- Insulates the copper from the steel in one slot of a 220 V motor's stator.
- The slot, measured from the shaft's axis: it begins at 40.9 mm, 11.6 mm wide, and widens to 17.6 mm at 52.2 mm. It ends in a shallow point at 54.6 mm. Corners toward the back have 0.75 mm radii.
- A 3 mm mouth toward the bore must stay open for winding.
- The stack is 50 mm long, and bare steel edges show at both ends.
- After winding, a strip 10 mm wide closes the mouth from inside.
- The winding is to stay below 130 °C. Every tenth of a millimetre taken here is lost to copper.
- 240,000 a year.

Copper needs the room, so the liner is thin film: 0.25 mm PET, die cut flat and folded hot over a form of the slot. PET is cheap and suits a winding kept below 130 °C, with little in hand above that.

It follows the whole slot, with 0.5 mm inside radii so that it lies into the corners. Both legs fold in under the tooth tips and stop at the 3 mm mouth. The closing strip then laps each leg by (10 - 3)/2 = 3.5 mm, which leaves no straight path from wire to steel.

The liner is 55 mm long and stands 2.5 mm out of the stack at each end. That lengthens the surface path from the wire to the sheet edges.

The model, in CadQuery:

```python
"""Slot liner. Lines the whole slot: both legs fold in under the tooth tips, up to the slot's mouth."""

from math import cos, radians, sin
import cadquery as cq

SLOTS = 12
TOOTH_W = 10
TOOTH_NECK = 41
TOOTH_ROOT = 52.7
SLOT_MOUTH = 3
LINER_T = 0.25
LINER_R = 0.5
LINER_L = 55
SLOT_ANGLE = 360 / SLOTS


def turned(point, angle):
    x, y, a = *point, radians(angle)
    return x * cos(a) - y * sin(a), x * sin(a) + y * cos(a)


SLOT_NECK = turned((TOOTH_NECK, -TOOTH_W / 2), SLOT_ANGLE / 2)
SLOT_ROOT = turned((TOOTH_ROOT, -TOOTH_W / 2), SLOT_ANGLE / 2)
SLOT_APEX = (TOOTH_ROOT / cos(radians(SLOT_ANGLE / 2)), 0)


def slot_outline():
    """One slot, about the X axis."""
    return (
        cq.Workplane("XY")
        .polyline([(SLOT_NECK[0], -SLOT_NECK[1]), (SLOT_ROOT[0], -SLOT_ROOT[1]), SLOT_APEX, SLOT_ROOT, SLOT_NECK])
        .close()
    )


film = slot_outline().extrude(LINER_L / 2, both=True).edges("|Z").fillet(LINER_R + LINER_T)
inside = slot_outline().offset2D(-LINER_T, "intersection").extrude(LINER_L / 2, both=True).edges("|Z").fillet(LINER_R)
mouth = cq.Workplane("XY").box(2, SLOT_MOUTH, LINER_L).translate((SLOT_NECK[0], 0, 0))

result = film.cut(inside).cut(mouth)
```
